Three arms on one shaft carry the moving contacts of a transformer's tap selector. This is the arm's body. Radii are from the shaft's axis, depths from the fixed contacts' faces, in mm.

- Shaft: 50 across, with an 8 mm cross hole at depth 31. It turns in sudden 20-degree steps.
- Two fingers side by side, each 15 wide and 24 deep, radius 62 to 174; beyond 142 each is 8.5 wide. Each has a 196 N spring, 12.5 across and 23 long, at radius 116, and a 6 mm braid at 98. A 6 mm pin at 132, depth 11.75, retains both through 8.5 mm holes at depth 12, so that they give way by 1.4 at the fixed contacts, radius 160; they need 3 free behind them.
- Two plungers, 12.8 across and 24 deep, with 8 mm stems, 18 either side at 159, on 73 N springs, 23 long.
- Two resistors behind, 36 x 70, with M8 studs, 32 either side at 105.
- Fingers and plungers insulated from each other.
- Free space: depth 0 to 137, radius 197.
- Hot oil; 180 a year.

If the arm conducted, it would bridge the resistors between fingers and plungers. So it is glass laminate, which insulates and keeps its strength in hot oil. It is milled from the block.

The arm is 50 mm thick and starts at depth 6. The spring seats go 41 deep and leave 9 behind them. With the resistors on its back it ends at depth 126, 11 short of the limit.

The fingers share one pocket, 30.6 wide, which guides them with 0.2 mm at each side and narrows with them toward the tip. It is 21 deep; the fingers fill 18 and have 3 free behind them. The pin stops them first: they lift by 8.5 / 2 - 6 / 2 - 0.25 = 1 mm there, and by 1 x (160 - 62) / (132 - 62) = 1.4 mm at the fixed contacts. The plungers slide in 13 mm holes, stepped to 9 for their stems.

The width of 110 holds both resistors, which take 100. Turning, the arm sweeps a radius of 188.

The springs tilt it with 392 N x 116 mm + 146 N x 159 mm = 69 N m. Beside the bore, 30 x 50² / 6 mm³ bears that with 5.5 MPa.

The model, in OpenSCAD:

```openscad
// Contact carrier.

$fn = 96;
eps = 0.01;

CLEAR_8 = 9;  // clearance hole
CONTACT_R = 160;
SHAFT_D = 50;
PLAY = 0.1;
SMALL_PIN = 6;
LARGE_PIN = 8;
CARRIER_GAP = 6;
CARRIER_T = 50;
CARRIER_HALF = [[40, -40], [40, 50], [55, 80], [55, 145], [36, 186]];
CARRIER_R = 12;

// sizes, and distances from the shaft
FINGER_W = 15;
FINGER_H = 24;
FINGER_ROOT = 62;
FINGER_SHOULDER = 142;
FINGER_END = 174;
FINGER_NOSE = 4;
FINGER_R = 5;
FINGER_SPRING = 116;
FINGER_PIN = 132;
FINGER_BRAID = 98;

ARCING_TIP_T = 4.5;  // tungsten-copper, on the flank that leaves a contact last
RETAINER_OFF = 0.25;
CONTACT_LIFT = 3;
BLADE_SPRING_FITTED = 23;  // 196 N, on each finger
TRANSITION_Y = 18;
TRANSITION_D = 13;
RESISTOR_AT = [32, 105];
RESISTOR_THREAD_L = 20;

TRANSITIONS = [for (side = [-1, 1]) [side * TRANSITION_Y, CONTACT_R - 1]];
RESISTORS = [for (side = [-1, 1]) [side * RESISTOR_AT[0], RESISTOR_AT[1]]];
PAIR = [for (side = [-1, 1]) side * (FINGER_W / 2 + PLAY)];  // the middles of the two fingers, which lie side by side
FINGER_SPRINGS = [for (u = PAIR) [u, FINGER_SPRING]];
BRAIDS = [for (u = PAIR) [u, FINGER_BRAID]];
POCKET_FLOOR = FINGER_H + CONTACT_LIFT - CARRIER_GAP;
SPRING_SEAT = FINGER_H + BLADE_SPRING_FITTED - CARRIER_GAP;
RETAINER_Z = FINGER_H / 2 - RETAINER_OFF - CARRIER_GAP;

// A rectangle, with corners of radius r.
module rect(u0, u1, v0, v1, r) {
    offset(r = r)
        translate([u0 + r, v0 + r])
            square([u1 - u0 - 2 * r, v1 - v0 - 2 * r]);
}

// A polygon, with inner and outer corners of radius r.
module outline(points, r) {
    offset(r = r) offset(delta = -r)
        offset(r = -r) offset(delta = r)
            polygon(points);
}

// Upright holes from z = a to z = b.
module holes(d, a, b, places = [[0, 0]]) {
    for (p = places)
        translate([p[0], p[1], a])
            cylinder(d = d, h = b - a);
}

// A hole along x, centred on x = 0.
module cross_hole(d, length, y, z) {
    translate([0, y, z])
        rotate([0, 90, 0])
            cylinder(d = d, h = length, center = true);
}

// A block pinned on an insulating shaft, with the seats of its contacts' springs.
module insulating_arm(half, shaft, pin, springs) {
    other_half = [for (i = [len(half) - 1 : -1 : 0]) [-half[i][0], half[i][1]]];
    difference() {
        linear_extrude(CARRIER_T)
            outline(concat(half, other_half), CARRIER_R);
        holes(shaft + PLAY, -eps, CARRIER_T + eps);
        cross_hole(pin, 2 * shaft, 0, CARRIER_T / 2);
        holes(TRANSITION_D, -eps, SPRING_SEAT, springs);
    }
}

// Guides the two fingers and the two transition contacts, each on its spring.
// z = 0 is its front face, at depth 6; z runs away from the fixed contacts.
module contact_carrier() {
    wide = FINGER_W + 3 * PLAY;
    narrow = FINGER_NOSE + ARCING_TIP_T + 3 * PLAY;
    pocket_root = FINGER_ROOT - 2 * PLAY;
    difference() {
        insulating_arm(CARRIER_HALF, SHAFT_D, LARGE_PIN, concat(FINGER_SPRINGS, TRANSITIONS));
        translate([0, 0, -eps])
            linear_extrude(POCKET_FLOOR + eps) {
                rect(-wide, wide, pocket_root, FINGER_SHOULDER + 2 * PLAY, FINGER_R);
                rect(-narrow, narrow, pocket_root, FINGER_END + FINGER_R, FINGER_R);
            }
        cross_hole(SMALL_PIN, 4 * SHAFT_D, FINGER_PIN, RETAINER_Z);
        holes(CLEAR_8, -eps, CARRIER_T + eps, concat(TRANSITIONS, BRAIDS));
        holes(8, CARRIER_T - RESISTOR_THREAD_L, CARRIER_T + eps, RESISTORS);
    }
}

contact_carrier();
```
